Six upright steel tubes carry the load frame of a driverless carrier. Each needs a closed top that the frame can rest on and be screwed to.

- Tube: 40 x 20 outside, 2 wall, mild steel, cut square.
- Above it: a 5 mm steel frame plate, held by one countersunk M6 x 12 screw per tube. The screw enters from above on the tube's axis, its head flush with the plate.
- Load: 1.36 kN down on the worst tube. With the payload at the corner of its zone, the opposite tube is pulled up by 0.38 kN.
- The tubes are part of a welded frame that is powder coated. Indoor use.

We need 1,800 a year. The screw must come out for service without anyone reaching inside the tube.

The screw needs a thread that stays put over a hollow tube, so the cap is a plain plate with the thread in its middle. It is laser cut from 8 mm S235, which welds to the tube without trouble.

The thickness comes from the screw: 12 long less 5 of frame plate leaves 7 mm in the cap, seven turns of M6. That carries the 0.38 kN pull easily, and the tip stays inside the plate.

The outline is 48 x 28, which leaves a 4 mm ledge all round the 40 x 20 tube for a fillet weld from below. The top face then stays free of weld and the frame lies flat on it. Corners are R4. The M6 thread is tapped after welding, so heat and spatter can't spoil it.

The part in CadQuery (millimetres):

```python
"""Post cap."""

import cadquery as cq

SLAB = 8
POST_CAP = (48, 28)


result = (
    cq.Workplane("XY")
    .rect(*POST_CAP)
    .extrude(SLAB)
    .edges("|Z")
    .fillet(4)
    .faces(">Z")
    .workplane()
    .hole(6)
)
```
